A greased gear case on the outside of a robot's side frame is open at the back, and this part closes it against the frame. The frame ends 37 from the axle below and at the rear, and 50 at the front, with a 1.5 mm sheet round its edge; beyond that this part alone closes the case. Take the wheel axle as the datum, with the cross shaft 68 away. The case's outline is a taut band round a 58 mm radius at the axle and a 30 mm radius at the cross shaft. Two M5 screws clamp case and part to the frame, 52 along the line of centres and 29 to each side; both are bedded in a non-setting sealant. An axle housing's flange, 66 across, and a pinion's boss, 31 across, pass through. At two of the four corners an encoder read head, 24 x 8, stands on the frame at a radius of 39, 30° from the line of centres towards the robot's middle; its lead enters through a 17 mm grommet flange, 21 further round. The gears begin 9 mm from the frame. It meets rain and dust; 80 are needed a year.

Nothing here carries more than the clamping of two screws, so a flat sheet will do. I cut it by laser from 1.9 mm 5052, which leaves 7 mm between it and the gears.

The outline follows the case's rim, so the rim has a flat face to seal on all the way round. The axle opening is 66.5 mm, 0.25 mm clear of the flange all round. That doesn't hold the grease, which reaches the frame through the other openings; the sealant between plate and frame does. The pinion's opening is 34 mm, 1.5 mm clear of the turning boss all round. Two 5.5 mm holes take the screws.

One rounded opening clears both the read head and its grommet, so the head can sit directly on the frame. It overlaps the axle's opening by about 0.9 mm, so the laser cuts the two as one. I cut it in every plate, so the workshop keeps one spare instead of two. Where there is no read head, I turn the plate over, which its other holes allow because they lie evenly about the line of centres, so that the opening again lies towards the robot's middle and the frame behind closes it. Fitted the same way up as the others, the right rear plate's opening would overrun the frame's end by 7.3 mm and leave a gap of up to 5.8 mm past the sheet there, open to rain and dust. The fitter therefore has one rule for all four corners: the opening goes towards the robot's middle.

The part in CadQuery (millimetres):

```python
"""Gear case plate."""

import math
import cadquery as cq


def polar(r, degrees, about=(0, 0)):
    return (about[0] + r * math.cos(math.radians(degrees)), about[1] + r * math.sin(math.radians(degrees)))


CLEAR = {3: 3.4, 4: 4.5, 5: 5.5, 6: 6.6, 8: 8.4}
MEDIUM = 1.9
HOUSING_FLANGE = (66, 8)
GEAR_MODULE = 2
SLEEVE_TEETH = 48
PINION_TEETH = 20
GEAR_CENTRES = GEAR_MODULE * (SLEEVE_TEETH + PINION_TEETH) / 2
CASE = [(0, 0, 58), (GEAR_CENTRES, 0, 30)]
CASE_SCREWS = [(52, 29), (52, -29)]
FLIPPER_READER = cq.Plane(origin=(*polar(39, 30), 0), xDir=(*polar(1, 120), 0), normal=(0, 0, 1))
READER_WAY = (21, 0)


def wrap(circles, plane="XY"):
    """The outline of a taut band round circles (x, y, r), taken anticlockwise."""
    normals = [
        math.degrees(math.atan2(b[1] - a[1], b[0] - a[0]) - math.acos((a[2] - b[2]) / math.dist(a[:2], b[:2])))
        for a, b in zip(circles, circles[1:] + circles[:1])
    ]
    band = cq.Workplane(plane)
    for k, c in enumerate(circles):
        sweep = (normals[k] - normals[k - 1]) % 360
        start, middle, end = [polar(c[2], normals[k - 1] + sweep * f, c) for f in (0, 0.5, 1)]
        band = band.lineTo(*start) if k else band.moveTo(*start)
        band = band.threePointArc(middle, end)
    return band.close()


# for the read head and its lead; where there is none, the plate is fitted turned over
reader = wrap([(-10, 2, 3), (-10, -10, 3), (12, -14, 3), (*READER_WAY, 9)], FLIPPER_READER).extrude(MEDIUM)

plate = (
    wrap(CASE)
    .extrude(MEDIUM)
    .faces(">Z")
    .workplane(origin=(0, 0, MEDIUM))
    .pushPoints([(0, 0)])
    .hole(HOUSING_FLANGE[0] + 0.5)
    .pushPoints([(GEAR_CENTRES, 0)])
    .hole(34)
    .cut(reader)
    .pushPoints(CASE_SCREWS)
    .hole(CLEAR[5])
)

result = plate
```
